- Hand knob for toy track: two per kit shift a switch, one turns a turntable. 150,000 a year.
- Sits on a gear's flange, 26.6 mm across. Heights count from that flange.
- Four pegs stand on the flange at 90° steps, on a radius of 7.6 mm. They are 2.48 mm across and 2.6 mm high.
- A screw in the middle, with a flange 6.6 mm across, rises to 2.0 mm.
- Torque: about 22 mN m, through 94° each way on the switches and 123° on the turntable.
- The child should see from above which way it is set. The pointing direction differs by 90° between uses.
- The robot's flank can pass 21 mm above the flange.
- Pressed on by hand.

A fin across the knob serves as handle and pointer. On the switches, left and right lie 188° apart, so a fin with two like ends would look only 8° different. One end therefore has a mark: a round-bottomed dimple in the fin's top, 3 mm across, 0.4 mm deep and 7 mm from the middle, painted in a contrasting colour. It leaves 1.0 mm of wall under it, and the paint is one more step in making the knob. With the switch set straight, that end must face the switch's single-track end; it then swings to the side that is chosen. The fin is 6.6 mm thick at its root and about 21 mm long at half height, so 22 mN m asks roughly 1 N from each of two fingers. Its top is 14.8 mm above the flange, well under the passing robot. A 3 mm radius blends it into the deck, and a dome shape rounds its ends.

The skirt is 27 mm across and hides the gear's flange. Inside, the ABS moulding is hollow with 1.4 mm walls, fin included, so the thick handle doesn't sink. The hollow also clears the screw.

Only two bosses, on opposite sides, grip pegs. The other two pegs stand free in the hollow. The same knob therefore goes on in any of four directions, 90° apart. On a switch only one of them is right, and the pegs don't stop the other three, so whoever presses the knob on must look where the mark faces. The sockets are six-sided, 2.4 mm across flats, and press on without splitting. The mould parts at the rim. The bosses start 0.2 mm above the flat ceiling, inside the deck. If they started level with it, a slit up to 0.1 mm high would stay between each boss's inner edge and the ceiling, which curves up into the fin there, and no core can form that.

The part in CadQuery (millimetres):

```python
"""Knob. The gear's flange, on which it sits, is at z = 10.2 (KNOB_Z), not at z = 0."""

import math
import cadquery as cq

SIDES = (-1, 1)
WALL = 1.4
GAP = 0.1  # between pieces that only pass or cover each other
LEAD = 0.3  # lead-in chamfers
PEG_D = 2.4
BOSS_D = 5.0
KNOB_D, KNOB_Z, KNOB_SKIRT, KNOB_DECK, KNOB_BEVEL = 27.0, 10.2, 2.8, 14.4, 0.8
FIN_T, FIN_R, FIN_TOP, FIN_DRAFT, FIN_EDGE_R, FIN_BLEND_R = 6.6, 13.0, 25.0, 3.0, 0.6, 3.0
FIN_MARK_TILT, FIN_MARK_DEPTH, FIN_MARK_R = 32.6, 0.4, 3.75  # a painted dimple, 3 across and 7 from the middle
KNOB_PEG_X = 7.6


def turned(*points):
    """A profile of (radius, z) revolved about z."""
    return cq.Workplane("XZ").polyline(points).close().revolve(360, (0, 0, 0), (0, 1, 0))


def socket(d, z0, z1):
    """Six-sided, so that a round peg crushes its flats and doesn't split it; the mouth z0 has a lead-in."""
    r = d / 2
    core = cq.Workplane("XY", origin=(0, 0, z0)).polygon(6, d, circumscribed=True).extrude(z1 - z0)
    return core.union(turned((0, z0), (r + LEAD, z0), (r - GAP, z0 + LEAD + GAP), (0, z0 + LEAD + GAP)))


def knob_fin(inset):
    """The deck and the fin that blends into it, under one dome."""
    deck, r, lean = KNOB_DECK - inset, FIN_BLEND_R + inset, math.tan(math.radians(FIN_DRAFT))
    root, low = FIN_T / 2 - inset, KNOB_Z + KNOB_SKIRT - inset
    side = [(KNOB_D, low), (KNOB_D, deck), (root, deck), (root - FIN_R * lean, deck + FIN_R)]
    section = (
        cq.Workplane("XZ")
        .polyline(side + [(-x, z) for x, z in side[::-1]])
        .close()
        .extrude(KNOB_D, both=True)
        .edges("|Y")
        .filter(lambda e: abs(e.Center().z - deck) < GAP and abs(e.Center().x) < FIN_T)
        .fillet(r)
    )
    fin = (
        cq.Workplane("XY")
        .sphere(FIN_R - inset)
        .rotate((0, 0, 0), (0, 1, 0), 90)
        .translate((0, 0, FIN_TOP - FIN_R))
        .intersect(section)
    )
    if not inset:
        fin = fin.faces("%SPHERE").edges().filter(lambda e: e.Center().z > deck - GAP).fillet(FIN_EDGE_R)
    return fin


def knob_body(inset):
    r, brim = KNOB_D / 2 - inset, KNOB_Z + KNOB_SKIRT - inset
    body = turned(
        (0, KNOB_Z), (r, KNOB_Z), (r - GAP, brim), (r - KNOB_BEVEL, brim + KNOB_BEVEL), (0, brim + KNOB_BEVEL)
    )
    return body.union(knob_fin(inset))


knob = knob_body(0).cut(knob_body(WALL))

# The mark is at the -y end, which faces a switch's single-track end when the switch is set straight
mark = (
    cq.Workplane("XY")
    .sphere(FIN_MARK_R)
    .rotate((0, 0, 0), (0, 1, 0), -90)
    .translate((0, 0, FIN_R - FIN_MARK_DEPTH + FIN_MARK_R))
    .rotate((0, 0, 0), (1, 0, 0), FIN_MARK_TILT)
    .translate((0, 0, FIN_TOP - FIN_R))
)
knob = knob.cut(mark)

bosses = (
    cq.Workplane("XY", origin=(0, 0, KNOB_Z))
    .pushPoints([(i * KNOB_PEG_X, 0) for i in SIDES])
    .circle(BOSS_D / 2)
    .extrude(KNOB_DECK - WALL + 2 * GAP - KNOB_Z)  # from inside the deck, as the ceiling curves up into the fin
)
knob = knob.union(bosses)
for i in SIDES:
    knob = knob.cut(socket(PEG_D, KNOB_Z, KNOB_DECK - WALL).translate((i * KNOB_PEG_X, 0, 0)))

result = knob
```
